A drone's folding leg and the strut that moves it both need an anchor under the chassis. Measure x outward from the aircraft's middle and depth down from the chassis face.

The face has two M4 threads at x 47 and 59 and carries a part only as far as x 63; the chassis, set back there, ends at x 65. The leg turns on a 4 mm pin at x 75, depth 4.7. Its eye is 17.1 mm wide over the bushes and sweeps 9 mm round the pin, as the leg swings from 9 degrees above level to 61 below. The strut turns on a parallel 4 mm pin at x 62, depth 28.7, and its end is 17 mm wide.

In a hard landing the strut pulls outward and down, 61 degrees below level, with 1,860 N. The leg pushes inward and up with 2,040 N. There may also be 100 N fore and aft at the skid, 422 mm from the hinge. Two per aircraft, 2,000 a year, used outdoors.

Two large forces pull in nearly opposite directions on pins only 27 mm apart, so one solid piece should join them. I mill it from 6061-T6 as a fork, 26 mm wide, with a gap of 17.3 and cheeks of 4.35 mm. The outline and both pin holes are cut from the side in one clamping, which keeps the pins parallel.

The landing bends the base between the inner screw and the roots of the cheeks. The base is therefore 8 mm thick, and the outline turns into the cheeks on a radius of 10.

The hinge is only 4.7 mm below the chassis face, while the leg's eye sweeps 9 mm round it. So beyond x 64 the gap runs right up through the base, and the eye turns freely outside the chassis edge. The outer M4 screw goes up between the cheeks, where its head has room, and the inner one just inboard of them.

The model, in OpenSCAD:

```openscad
// Leg bracket. x points outward from the aircraft's middle; z points up, and the chassis face lies at z = -116.3.

$fn = 96;
eps = 0.01;

CLEAR_4 = 4.5;  // clearance hole
PAD_Z = -116.3;
HINGE = [75, -121];
ANCHOR = [62, -145];
FORK_W = 26;
FORK_GAP = 17.3;
FORK_SCREWS = [47, 59];
FORK_BASE = 8;
FORK_ROOT_R = 10;  // a landing bends the base between the inner screw and the cheeks' roots
PIN_D = 4;

hx = HINGE[0];
hz = HINGE[1];
ax = ANCHOR[0];
az = ANCHOR[1];
base = PAD_Z - FORK_BASE;

function xy(p) = [p[0], p[1]];
function unit(v) = v / norm(v);

// The points of a corner at p, between its neighbours a and b, rounded to r.
function corner(a, p, b, r) =
    r == 0 ? [p] :
    let (
        u = unit(a - p),
        v = unit(b - p),
        half = acos(u * v) / 2,
        first = p + u * r / tan(half),
        last = p + v * r / tan(half),
        centre = p + unit(u + v) * r / sin(half),
        sweep = 180 - 2 * half,
        n = ceil($fn * sweep / 360)
    )
    concat(
        [first],
        [for (i = [1 : 1 : n - 1])
            centre + ((first - centre) * sin(sweep * (1 - i / n))
                    + (last - centre) * sin(sweep * i / n)) / sin(sweep)],
        [last]
    );

// A closed outline through [u, v] or [u, v, corner radius].
module outline(points) {
    n = len(points);
    polygon([
        for (i = [0 : n - 1])
            let (p = points[i])
            each corner(xy(points[(i + n - 1) % n]), xy(p), xy(points[(i + 1) % n]),
                        len(p) > 2 ? p[2] : 0)
    ]);
}

module rect(u0, u1, v0, v1, r = 0) {
    outline([[u0, v0, r], [u1, v0, r], [u1, v1, r], [u0, v1, r]]);
}

module bracket() {
    difference() {
        rotate([90, 0, 0])
            linear_extrude(FORK_W, center = true)
                outline([
                    [41.5, PAD_Z],
                    [hx + 5.5, PAD_Z, 4],
                    [hx + 5.5, hz - 4, 5],
                    [ax + 4, az - 5.5, 5],
                    [ax - 6.5, az - 5.5, 4],
                    [ax - 8, base, FORK_ROOT_R],
                    [41.5, base]
                ]);

        // gap between the cheeks
        translate([0, 0, base])
            mirror([0, 0, 1])
                linear_extrude(base - az + 10)
                    rect(30, 100, -FORK_GAP / 2, FORK_GAP / 2);

        // slot through the base at the hinge
        translate([0, 0, base - eps])
            linear_extrude(FORK_BASE + 2 * eps)
                rect(hx - 11, 100, -FORK_GAP / 2, FORK_GAP / 2, 4.5);

        // hinge and anchor pins
        for (c = [HINGE, ANCHOR])
            translate([c[0], 0, c[1]])
                rotate([90, 0, 0])
                    cylinder(d = PIN_D, h = 2 * FORK_W, center = true);

        // chassis screws
        for (x = FORK_SCREWS)
            translate([x, 0, base - eps])
                cylinder(d = CLEAR_4, h = FORK_BASE + 2 * eps);
    }
}

bracket();
```
